Four of these hold one plate above another in a desktop camera mount, so we need 8,000 a year.

They stand on a 34 mm square. Both plates are 1.5 mm thick with 3.4 mm holes, and an M3 x 4 screw comes through each plate into the end of the pillar. A servo hangs from the upper plate between the pillars. It reaches 34 mm down and must not touch the lower plate. Its sides come within 4.6 mm of two pillars' centre lines.

When the servo stalls it puts 2.94 N m about the middle of the square, and the pillars take that as a sideways load. They are in plain view, indoors.

The length follows from the servo: 34 mm plus 1 mm of air makes 35. The stall torque comes to 2.94 / (4 x 0.024 m) = 31 N sideways on each pillar. With both ends held, the bending moment at the ends is 31 x 17.5 = 540 N mm.

A 5 mm round bar with an M3 thread in it has a section modulus of 10.7 mm³ there, so the stress is about 50 MPa, low for steel. It also leaves 2.1 mm to the servo's side.

At 8,000 a year I want a steel that turns and taps quickly, so it is 11SMnPb30, sawn, faced, drilled and tapped at both ends. Nickel plating keeps it bright. The screws go in 2.5 mm, five turns. The thread is 5 mm deep in a 6.5 mm hole, so they never bottom. A 0.2 mm chamfer takes off the edges and keeps the end faces wide.

The model, in FreeCAD:

```python
"""Pillar."""

import FreeCAD as App
import Part
from FreeCAD import Vector

PILLAR_L, PILLAR_D, PILLAR_EDGE = 35, 5, 0.2
PILLAR_THREAD, PILLAR_DRILLED = 5, 6.5

pillar = Part.makeCylinder(PILLAR_D / 2, PILLAR_L)
rims = [e for e in pillar.Edges if isinstance(e.Curve, Part.Circle)]
pillar = pillar.makeChamfer(PILLAR_EDGE, rims)
for end, inward in (
    (Vector(0, 0, PILLAR_L), Vector(0, 0, -1)),
    (Vector(0, 0, 0), Vector(0, 0, 1)),
):
    pillar = pillar.cut(Part.makeCylinder(3 / 2, PILLAR_THREAD, end, inward))  # M3
    pillar = pillar.cut(Part.makeCylinder(2.5 / 2, PILLAR_DRILLED, end, inward))

result = pillar
Part.show(result)
```
